This part closes the top of a crawler's track frame, a box between two upright walls 8 mm thick, 1,700 mm long and 140 mm apart over their outer faces. Measured from the sprocket end, cross walls meet it from below at 0 to 10 and 896 to 906 mm, and two upright skids, 20 mm thick and 200 mm long, stand on its middle line at 435 and 1,035 mm to carry the returning belt. The idler, 270 mm across and 28 mm wide, turns on an axle at 1,635 mm, 67 mm below the walls' top edges, and can spring back 30 mm; the belt tensioner then pushes the second cross wall toward the sprocket with 38.5 kN. The belt's guide horns pass on both sides of the idler, 17 to 37 mm from the middle line, and their tips run round it 111 mm from its axle. It works in mud and wet, and 50 are needed a year.

The idler decides the shape, since its rim stands well above the walls. A slot 44 mm wide, open at the end, leaves 8 mm on each side of the wheel. It starts at 1,465 mm. With the idler sprung right back, the rim crosses the plate's underside at about 1,488 mm, so 23 mm remain.

At the open end the plate stops 25 mm short of the walls, at 1,675 mm, to clear the belt. If it ran as far as the walls, its upper end corners beside the slot would lie 121 mm from the axle with the idler sprung right back, and the horns would strike them by 10 mm. Here those corners lie 103 mm from the axle, which leaves the horns 8 mm.

The rest stays whole, because the tensioner's force runs through it between the second cross wall and the sprocket end. If this plate took all 38.5 kN alone, its 140 × 8 mm section would see 34 N/mm².

I choose 8 mm S355, which welds readily to walls of the same thickness. The plate is flat, so laser cutting gives outline and slot in one step. Rounded corners of 15 mm at the slot's closed end avoid a sharp notch. It is painted with the welded frame.

The part in FreeCAD (millimetres):

```python
"""Frame top. The sprocket end is at y = -715, so y = 0 lies 715 mm from it; the underside is at z = 0."""

import FreeCAD as App
import Part
from FreeCAD import Vector

FRAME_HALF = 70
FRAME_T = 8
FRAME_Y = (-715, 985)
HORN_WAY = 25  # the plate ends this far short of the walls, clear of the belt's horns when the idler springs back
YOKE_Y = 700


def panel(x0, x1, y0, y1, r=0):
    box = Part.makeBox(x1 - x0, y1 - y0, FRAME_T, Vector(x0, y0, 0))
    if r:
        box = box.makeFillet(r, [e for e in box.Edges if e.BoundBox.ZLength > FRAME_T / 2])
    return box


part = panel(-FRAME_HALF, FRAME_HALF, FRAME_Y[0], FRAME_Y[1] - HORN_WAY)
part = part.cut(panel(-22, 22, YOKE_Y + 50, FRAME_Y[1] + 30, 15))

result = part
Part.show(result)
```
